A modular belt slides through a 90° conveyor curve to the right on strips that lie in metal rails. Design the strip for the outermost rail.
- Rail: aluminium, with a channel 16.5 mm wide and 3 mm deep. Its centre line has a radius of 1,339.5 mm through 90° and runs 95 mm straight beyond each end of the arc.
- The channel's floor is 6 mm below the belt's underside. It has one M4 thread on its centre line, 75 mm before the arc.
- The next strips start 105 mm from the arc at both ends.
- Belt: hinged plastic rows, up to 29 m/min, always in the same direction. At worst this strip carries all of its 430 N/m.
- Fitters must be able to lift a worn strip out once the belt is open.
- Dusty, dry air from 5 to 35 °C; oil is not allowed.
- Our router table takes 2.4 x 1.2 m.
- We need 200 a year.

What matters most here is growth: the strip is 2.29 m long and polyethylene expands about 0.2 mm per metre and degree. I still choose UHMW-PE, because it slides without oil in dust. It is routed to its curve from sheet, so it lies in the channel without being forced. Its span over the outer edge, √2 × (1,347.5 + 95) = 2,040 mm, fits the table.

The section is 16 x 6 mm. That leaves 0.5 mm of side play in the channel and brings the top level with the belt. Under the full 430 N/m the pressure is only 0.43/16 = 0.03 MPa.

A single countersunk M4 hole, 20 mm from the infeed end, fixes the strip. The belt's drag then pulls it away from the screw and does not push it into a buckle. From 20 to 35 °C the 2.27 m beyond the screw grows 2.27 × 0.2 × 15 = 6.8 mm, into a gap of 10. Both top ends have a 2 mm chamfer, so the belt's rows do not catch as they cross the gaps. With the screw out, the strip lifts straight up. The screw must be nylon, so that it wears down with the strip: its head lies only 0.2 mm below the top, and a steel one would scrape the belt once that much has worn off.

CAD program (CadQuery, mm):

```python
"""Outer slide strip."""

import math
import cadquery as cq

BELT_W = 455
BELT_INNER_R = 997
MID_R = BELT_INNER_R + BELT_W / 2
JOINT_AT = 100
CLEAR = {4: 4.5, 5: 5.5, 6: 6.6, 8: 9}
KEEPER_SUNK = 0.2
SINK = {d: 2.24 * d + 2 * KEEPER_SUNK for d in (4, 8)}  # countersinks for ISO 10642
SLIDE_W = 16
SLIDE_T = 6
SLIDE_LEAD = 2
SLIDE_KEEPER = 20
RAIL_SPACING = 115
RAIL_GAP = 10  # a strip grows 0.2 a metre and degree; the gap at its free end takes 20 degrees
RAIL_LEG = JOINT_AT - RAIL_GAP / 2


def on_arc(radius, angle=0, along=0):
    """A point on a quarter circle whose middle lies on -y, so many degrees from its infeed end, moved along the tangent there."""
    turn = math.radians(45 - angle)
    return (
        along * math.cos(turn) + radius * math.sin(turn),
        along * math.sin(turn) - radius * math.cos(turn),
    )


def round_the_curve(width, thickness, radius, leg):
    """A flat bar led through the quarter circle, with a straight leg at each end."""
    inner, outer = radius - width / 2, radius + width / 2
    return (
        cq.Workplane("XY")
        .moveTo(*on_arc(outer, 0, leg))
        .lineTo(*on_arc(outer))
        .threePointArc(on_arc(outer, 45), on_arc(outer, 90))
        .lineTo(*on_arc(outer, 90, -leg))
        .lineTo(*on_arc(inner, 90, -leg))
        .lineTo(*on_arc(inner, 90))
        .threePointArc(on_arc(inner, 45), on_arc(inner))
        .lineTo(*on_arc(inner, 0, leg))
        .close()
        .extrude(thickness)
    )


def curve_rail_keeper(radius):
    return on_arc(radius, 0, RAIL_LEG - SLIDE_KEEPER)


def slide_strip(bar, keeper):
    """With a lead-in at each end, and a countersink at the upstream one."""
    return (
        bar.faces(">Z")
        .edges()
        .filter(lambda e: math.isclose(e.Length(), SLIDE_W, abs_tol=1e-6))
        .chamfer(SLIDE_LEAD)
        .faces(">Z")
        .workplane(origin=(0, 0, 0))
        .pushPoints([keeper])
        .cskHole(CLEAR[4], SINK[4], 90)
    )


radius = MID_R + RAIL_SPACING

result = slide_strip(round_the_curve(SLIDE_W, SLIDE_T, radius, RAIL_LEG), curve_rail_keeper(radius))
```
